- Locks a gripper's hand-set tilt; one of a pair on opposite sides of the axis. Staff release and reset it often, with a 2.5 mm key.
- Depths count inward from the flat of an aluminium cheek's outer face. From 2.5 mm below the screw's axis upward, that face curves inward on a 52 mm radius.
- Cheek: 90° countersink 6.7 mm wide; M5 × 0.5 thread to 4 mm; plain 4 mm hole from 4.2 to 6.
- Gap of 0.2 mm, then a steel disc, 3 mm thick, with 4 mm holes. Most run through it and end at the gripper's body, which lies against its back.
- The head may not stand proud.
- Load: 2.4 kN across the screw, at the gap.
- Dust and splashes.
- 2,400 a year.

A thread is a poor thing to load sideways, so the screw ends in a plain pin that does the locking. The pin is ground to 3.97 mm for the 4 mm holes and bridges the gap: 2.4 kN over 12.4 mm² is about 190 MPa of shear. I use 420 stainless hardened to 42 HRC, which resists both the load and rust.

The screw is 8.6 mm long and its tip lies 9 mm deep, so the pin stands 2.8 mm in the disc and keeps only 0.2 mm off the body behind it. To free it, a little over four turns back it out by 2.1 mm, where the thread lets go, and the last 0.7 mm is pulled by hand. The thread only draws the screw in and holds it there, so little more than 1 mm of full thread is enough.

The countersunk head stops the screw, and its top lies 0.4 mm below the flat of the cheek. A head that filled the countersink to the flat would stand 0.33 mm proud at its upper edge, for the face curves away there. Cut down by 0.4 mm, the head is 5.9 mm wide; at its upper edge the face has fallen by 0.29 mm, so the head lies 0.11 mm below it. A groove under the head gives the thread a run-out. The 2.5 mm socket is broached 2 mm deep, with 0.5 mm drilled beyond it for the chips.

The model, in CadQuery:

```python
"""Index screw."""

import math

import cadquery as cq

SLIP = 0.03
RUN = 0.05
LEAD_IN = 0.3
KEY_AF, KEY_DEPTH, CHIP_ROOM = 2.5, 2, 0.5  # broached hexagon socket: across flats, depth, and drilled room beyond
INDEX_HOLE_D = 4
INDEX_HEAD_D = 6.7  # of the full cone, at the flat of the cheek
INDEX_HEAD_CUT = 0.4  # off the head's top, for the cheek's face curves away from the flat
INDEX_THREAD = 5
INDEX_THREAD_L = 3.3
INDEX_SCREW_L = 9  # from the flat of the cheek to the tip
INDEX_RELIEF_D, INDEX_RELIEF_L, INDEX_UNDER_HEAD = 4.3, 0.8, (INDEX_THREAD - INDEX_HEAD_D) / 2


def index_screw_profile():
    """From the tip up; z = 0 is the flat of the cheek, and the head's top lies under it."""
    pin, thread, relief = (INDEX_HOLE_D - SLIP) / 2, INDEX_THREAD / 2, INDEX_RELIEF_D / 2
    shoulder = LEAD_IN - INDEX_THREAD_L
    return [
        (pin - LEAD_IN, -INDEX_SCREW_L),
        (pin, LEAD_IN - INDEX_SCREW_L),
        (pin, shoulder - 0.5),
        (thread, shoulder),
        (thread, INDEX_UNDER_HEAD - INDEX_RELIEF_L),
        (relief, INDEX_UNDER_HEAD - INDEX_RELIEF_L),  # thread relief
        (relief, INDEX_UNDER_HEAD),
        (thread, INDEX_UNDER_HEAD),
        (INDEX_HEAD_D / 2 - INDEX_HEAD_CUT, -INDEX_HEAD_CUT),
    ]


def broached_socket(top):
    """A key's socket in a turned piece; the drill goes on for the broach's chips."""
    plane = cq.Workplane("XY", origin=(0, 0, top))
    key = plane.polygon(6, (KEY_AF + RUN) / math.cos(math.pi / 6)).extrude(-KEY_DEPTH)
    drill = plane.circle(KEY_AF / 2).extrude(-KEY_DEPTH - CHIP_ROOM)
    return key.union(drill)


screw = (
    cq.Workplane("XZ")
    .polyline([(0, -INDEX_SCREW_L), *index_screw_profile(), (0, -INDEX_HEAD_CUT)])
    .close()
    .revolve(360, (0, 0, 0), (0, 1, 0))
    .cut(broached_socket(-INDEX_HEAD_CUT))
)

result = screw
```
